Eight plastic forks hold a robot's cutting tools in a row along a horizontal steel tube. The tube's wall is only 4 mm thick, too thin for threads. Design what carries the forks.

- The tube is 100 mm square and 950 mm long; the forks stand out from its upright face. Their undersides lie 18 mm below the tube's top.
- Forks: 122 mm pitch, centred on the tube's length, each 82 mm wide, their rear edges 4 mm out from its face. Each has two M6 screws, 40 mm apart along the tube and 22 mm out from its face.
- A tool hangs 92 mm out from the face. The robot may press on it with 0.5 kN.
- Tools hang through the forks, so nothing may lie under them more than 55 mm out.
- A broken fork is changed from above with one key.
- Spray water. 40 a year.

One continuous bar lines up all eight forks at once, where eight brackets would each need setting. It is S235 plate, 12 mm thick, 50 mm wide and 950 mm long, welded edge-on to the tube's face with its top 18 mm below the tube's. The weld on its top stays within 4 mm of the face, or it would lift the forks.

Sixteen M6 threads are tapped right through. Twelve millimetres is twice the screw's diameter, and chips and water fall out below. The threads are drilled in the loose bar, before welding, where the pitch is easy to hold.

The width supports each fork well past its screws and ends 5 mm short of the space that the tools need. A push of 0.5 kN at 92 mm makes 46 N m at the weld. Spread over one fork's 82 mm, that is about 23 MPa in the bar. The tube's 4 mm wall is the weaker section: if the wall on one side of the bar took the whole moment over the same 82 mm, it would see about 210 MPa, still under the 235 MPa at which S235 yields. In truth the wall above and below the bar shares it. The outermost threads sit 28 mm from the bar's ends, so the last forks are carried over their full width.

The part in FreeCAD (millimetres):

```python
"""Fork bar. Its underside is z = 0 and its welded edge, on the tube's face, x = -25; +x points away from the tube, and y runs along it from its middle."""

import FreeCAD as App
import Part
from FreeCAD import Vector

CAP_T = 5
RACK_YS = (-740, 120)
RACK_TUBE = 100
RACK_SPAN = RACK_YS[1] - RACK_YS[0]
FORK_COUNT, FORK_PITCH, FORK_OUT, FORK_BOLTS = 8, 122, 92, [(-70, 20), (-70, -20)]
FORKS = [(k - (FORK_COUNT - 1) / 2) * FORK_PITCH for k in range(FORK_COUNT)]
WIDTH, LENGTH, THICK = 50, RACK_SPAN + RACK_TUBE - 2 * CAP_T, 12
FORK_BAR_HOLES = [(FORK_OUT - 25 + x, fork_y + y) for fork_y in FORKS for x, y in FORK_BOLTS]
HOLE_D = 6  # tapped through


def make_fork_bar():
    bar = Part.makeBox(WIDTH, LENGTH, THICK, Vector(-WIDTH / 2, -LENGTH / 2, 0))
    holes = [Part.makeCylinder(HOLE_D / 2, THICK + 2, Vector(x, y, -1)) for x, y in FORK_BAR_HOLES]
    return bar.cut(holes)


result = make_fork_bar()
Part.show(result)
```
